The column of an exhibit flares out under its canopy, and this piece is the right-hand shoulder of the painted cladding, one at the front and one at the rear, so two a year. From the column's centre line and the floor, its outer edge runs from 245 mm at height 1,950 to 445 mm at 2,150 and then straight up. The canopy meets it on a line from (445, 2,210) to (400, 2,255). Below, at 1,930 mm, it continues a strip that spans 155 to 245 mm and has a 42 mm bevel. The outside lies 51 mm in front of a steel post, which has an M5 thread at (180, 2,050). A 12 mm face sheet must end flush in it, 45 mm inside its outer edge; the sheet has a 12 mm hole over that thread, for the screw's head. Boards 12 mm thick close the flank, and their ends stop 45 mm behind the outside.

This corner needs the full 51 mm depth, because the bevel runs round it. Making the whole face that thick would waste plywood, so I glue offcuts into a small block, about 290 x 325 mm, and rout it.

The 42 mm bevel follows the flare and carries on from the strip below. From the front, a 12 mm deep pocket lets the face sheet in flush; its edge lies 45 mm in, just clear of the bevel, where the joint can be filled and painted over.

At the back, a rebate 13.5 mm wide and 6 mm deep takes the ends of the flank boards, with 1.5 mm over their thickness for glue and fitting. One 6.5 mm hole for the M5 screw allows for a welded post that is slightly out of place. Its head lies under the sheet's level.

The model, in CadQuery:

```python
"""Face wing: x runs from the column's centre line, y up from the floor, and z = 0 is the painted outside, with the post at z = -51."""

import math
import cadquery as cq

SQUARE_TUBE = (40, 40)
BASE_TUBE = (80, 40)
BASE_Z = 55
THICK_PLATE = 12
SHEET = 2
BASE_TOP = BASE_Z + BASE_TUBE[1] / 2
POST_X, POST_Y = 180, 89
STEEL_Y = POST_Y + SQUARE_TUBE[1] / 2
STILE_LENGTH = 1840
WING_SCREW_Z = 2050
BLOCK_Z = BASE_TOP + THICK_PLATE
SHELL_Z = BLOCK_Z + SHEET + 1  # height above the floor at which the column's cladding starts
BOARD = 12
REBATE, REBATE_DEPTH = BOARD + 1.5, 6
FACE_Y, FACE_BEVEL = 160, 42
FACE_THICK = FACE_Y - STEEL_Y
SHEET_EDGE, STILE_X = FACE_BEVEL + 3, POST_X - 25  # a face's sheet is let in between its bevelled stiles and wings; the joint is filled
COLUMN_X, FLARE_Z, FLARE, CANOPY_Z, HEAD_MITRE = 245, 1950, 200, 2210, 45
HEAD_X, HEAD_TOP = COLUMN_X + FLARE, CANOPY_Z + HEAD_MITRE
COLUMN = [(-COLUMN_X, SHELL_Z), (COLUMN_X, SHELL_Z), (COLUMN_X, FLARE_Z), (HEAD_X, FLARE_Z + FLARE), (HEAD_X, CANOPY_Z),
          (-HEAD_X, CANOPY_Z), (-HEAD_X, FLARE_Z + FLARE), (-COLUMN_X, FLARE_Z)]


def inset(points, by):
    """An anticlockwise outline with its edges moved inward: by is one distance for each edge."""
    moved = []
    for k, point in enumerate(points):
        before, here, after = (cq.Vector(*points[j % len(points)][:2]) for j in (k - 1, k, k + 1))
        a, b = (here - before).normalized(), (after - here).normalized()
        turn = a.cross(b).z
        corner = here + (b * by[k - 1] - a * by[k]) * (1 / turn)
        moved.append((corner.x, corner.y, *(radius - math.copysign(by[k], turn) for radius in point[2:])))
    return moved


def profile(points, z=0):
    """A closed outline; a corner's third number is its radius."""
    wire = cq.Wire.makePolygon([cq.Vector(*point[:2], z) for point in points], close=True)
    for x, y, *radius in points:
        if radius:
            corner = min(wire.Vertices(), key=lambda v: (v.Center() - cq.Vector(x, y, z)).Length)
            wire = wire.fillet2D(radius[0], [corner])
    return wire


def slab(points, bottom, top):
    return cq.Workplane(obj=profile(points, bottom)).toPending().extrude(top - bottom)


def bevelled(points, bottom, top, bevel, edges):
    """A slab whose listed upper edges are bevelled at 45 degrees."""
    by = [bevel * (k in edges) for k in range(len(points))]
    upper = cq.Solid.makeLoft([profile(points, top - bevel), profile(inset(points, by), top)], True)
    return slab(points, bottom, top - bevel).union(cq.Workplane(obj=upper))


FACE_LAND = -FACE_THICK + REBATE_DEPTH
FACE_HOLE = 6.5


def head_corners(radius):
    """The mitres at which the column's head meets the canopy."""
    return [(HEAD_X, CANOPY_Z), (HEAD_X - HEAD_MITRE, HEAD_TOP, radius), (HEAD_MITRE - HEAD_X, HEAD_TOP, radius), (-HEAD_X, CANOPY_Z)]


HEAD = [*COLUMN[:2], (*COLUMN[2], 12), COLUMN[3], (HEAD_X, HEAD_TOP), (-HEAD_X, HEAD_TOP), COLUMN[6], (*COLUMN[7], 12)]  # before it is mitred
MITRED_HEAD = [*HEAD[:4], *head_corners(14), *HEAD[6:]]


def head_inside(by, top=0):
    """The face's outline, drawn in at its sides."""
    return [(*corner[:2], 12) if k in (3, 6) else corner for k, corner in enumerate(inset(HEAD, [0, by, by, by, top, by, by, by]))]


spigot = inset([point[:2] for point in HEAD], [0, REBATE, REBATE, REBATE, 0, REBATE, REBATE, REBATE])
spigot = [(*point, 10) if k in (2, 7) else point for k, point in enumerate(spigot)]

wing = (
    bevelled(HEAD, FACE_LAND, 0, FACE_BEVEL, (1, 2, 3, 5, 6, 7))
    .union(slab(spigot, -FACE_THICK, FACE_LAND))
    .intersect(slab(MITRED_HEAD, -FACE_THICK, 0))
    .intersect(
        cq.Workplane(origin=(STILE_X, SHELL_Z + STILE_LENGTH, -FACE_THICK))
        .box(HEAD_X, HEAD_X, FACE_THICK, centered=False)
    )
    .cut(slab(head_inside(SHEET_EDGE, -BOARD), -BOARD, 0))
    .cut(cq.Workplane(origin=(POST_X, WING_SCREW_Z, -FACE_THICK)).circle(FACE_HOLE / 2).extrude(FACE_THICK))
)

result = wing
```
